Under the floor of a breaker's gas tank, three cross pieces join the two feet. One design serves all three places; 9,000 a year.

- The feet's upright webs face each other 280 mm apart; the piece joins both.
- The floor is 3 mm stainless sheet, 70 mm above the cross-arms on which the feet stand.
- Places, from the tank's centre: 234 mm forward, 67.5 mm forward and 67.5 mm back. The front piece only ties the feet; the other two stiffen the floor as well.
- Above those two, screws hold the breaker's poles to the floor, 85 mm left and 80 mm right of the middle.
- When the tank is pumped empty, air pushes the floor up with 0.1 MPa. The share of one piece is 0.1 x 152 x 280 = 4.3 kN, spread along it.
- Exposed to rain and frost.

A flat bar on edge is enough here: 280 mm long to fill the gap between the webs, 25 mm high and 4 mm thick. It is sawn from stainless 304 stock, which welds to the floor and needs no coating. There are no holes or bends, and either end fits either foot.

On edge the bar is (25/4)² = 39 times as stiff as the same bar lying flat.

By itself it would still be too weak. The 4.3 kN give 4,300 x 280 / 8 = 150,000 N mm, and the bar's 417 mm³ would see 360 MPa. Welded to the floor, it works together with a strip of the sheet. With 90 mm of floor as its flange the section has about 870 mm³, and the stress falls to about 170 MPa.

The two rear bars lie straight under the poles' screws, so the floor is stiff where those pull. All bars end 45 mm above the cross-arms.

The model, in CadQuery:

```python
"""Foot tie, drawn lying flat; under the floor it stands on edge, with y upright."""

import cadquery as cq

FOOT_WEB_X = 140
FLAT_WIDE = 25
FLAT_T = 4

size = (2 * FOOT_WEB_X, FLAT_WIDE)
thickness = FLAT_T

result = cq.Workplane("XY").box(*size, thickness, centered=(True, True, False))
```
